Inside a small toy aircraft, a lithium pouch cell has to stay in its tray without hard points pressing on the pouch.

Datum: centre of the cell's underside.

1. Cell: 20 × 23 × 7 mm, 5.6 g, with edges rounded to 1 mm radius.
2. Tray: flat ABS floor, at least 20 × 22 mm, parallel to the cell.
3. From the tray floor to the circuit board above is 8.8 mm. The cell needs at least 1 mm of that to swell.
4. Shock: a 1.5 m drop, taken as 300 times gravity.
5. Fitted by hand, with no curing time.

Yearly need: 200,000.

Double-sided foam tape holds the cell at once and spreads the load over the pouch. Height is the tight dimension: 8.8 − 7 = 1.8 mm remain, so a 0.5 mm pad leaves 1.3 mm for swelling, while a 1 mm pad would leave only 0.8.

The rounded edges leave a flat of 18 × 21 mm under the cell. The pad is 18 × 19 mm, using the full width and leaving 1 mm at each end for placing by hand. In the drop the cell pulls with 0.0056 kg × 9.81 × 300 = 16 N, which over 341 mm² is about 0.05 MPa. The tape's grip at that load is to be tested.

A steel-rule die cuts the outline, with 1 mm corner radii that also make the corners less likely to peel.

The model, in FreeCAD:

```python
"""Cell pad. Its underside is centred on the origin, on the tray floor; the cell's underside, the brief's datum, is at z = 0.5."""

import FreeCAD as App
import Part
from FreeCAD import Vector

PAD_W, PAD_L, PAD_T, FOAM_CORNER = 18, 19, 0.5, 1
width = PAD_W
length = PAD_L
thickness = PAD_T

pad = Part.makeBox(width, length, thickness, Vector(-width / 2, -length / 2, 0))
corners = [
    e for e in pad.Edges
    if abs(abs(e.CenterOfMass.x) - width / 2) < 1e-6
    and abs(abs(e.CenterOfMass.y) - length / 2) < 1e-6
]
pad = pad.makeFillet(FOAM_CORNER, corners)

result = pad
Part.show(result)
```
